Two of these, facing each other, line the foot of an outer handle tube, so that the inner tube slides without rattling. z is up from the outer tube's foot, in mm.

- Inner tube: Ø15.
- Outer tube: Ø18, bore 16.4.
- A collar closes the foot. Its flat rim, bore 15.2, supports the pieces at z 0, except in a strip 5.6 wide across the middle, which is open. In line with each piece the rim has a notch 4.2 wide and 2.6 deep, out to Ø17.9.
- Pulled right out, a Ø16.2 flange on the inner tube lands on top of the pair with up to 100 N. At least 35 of inner tube must then still be inside the outer one.
- The pieces may not ride up with the inner tube, or turn.

The tool is used outdoors, in grit and damp. At two in each product, 200,000 a year are needed.

The gap between the tubes is only 0.7 mm, so this is a thin curved shell: 0.6 mm thick, 16.4 mm outside and 15.2 inside, which leaves 0.2 mm of play on the inner tube. Its 40 mm of height both guides that tube and sets how much of it stays inside.

Each piece stops 2.8 mm short of the centre line, clear of the strip where the collar gives no support. Together they still cover some 280 degrees. The flange meets about 19 mm² of their top edges, so 100 N gives 5.3 MPa, which PA6 bears easily.

A tab 4 mm wide and 2 deep hangs into the collar's notch and reaches out under the outer tube's end. Caught there, it stops the sleeve from riding up or turning, with no glue or screw. The tab's end also takes the mould's gate, so no stub rubs on a tube.

The model, in OpenSCAD:

```openscad
// Lower sleeve. One of two halves in the foot of tube k + 1: they guide tube k, and stop the flange at its top. The tab is caught between tube and collar..

$fn = 96;

PLAY = 0.2;
TUBE_D = [15, 18, 21];
TUBE_WALL = 0.8;
OVERLAP = 40;  // two half sleeves keep so much tube in tube when the handle is out
TAB_W = 4;
TAB_H = 2;
BARB_HOLE = 5;
SLEEVE_EDGE = BARB_HOLE / 2 + 0.3;
eps = 0.01;

function bore(k) = TUBE_D[k] - 2 * TUBE_WALL;

k = 0;

module tab() {
    intersection() {
        translate([0, 0, -TAB_H])
            cylinder(d = TUBE_D[k + 1] - PLAY, h = TAB_H);
        cube([TAB_W, 2 * TUBE_D[k], 3 * TAB_H], center = true);
    }
}

module half() {
    translate([-TUBE_D[k + 1], SLEEVE_EDGE, -1.5 * OVERLAP])
        cube([2 * TUBE_D[k + 1], TUBE_D[k + 1], 3 * OVERLAP]);
}

intersection() {
    difference() {
        union() {
            cylinder(d = bore(k + 1), h = OVERLAP);
            tab();
        }
        translate([0, 0, -TAB_H - eps])
            cylinder(d = TUBE_D[k] + PLAY, h = OVERLAP + TAB_H + 2 * eps);
    }
    half();
}
```
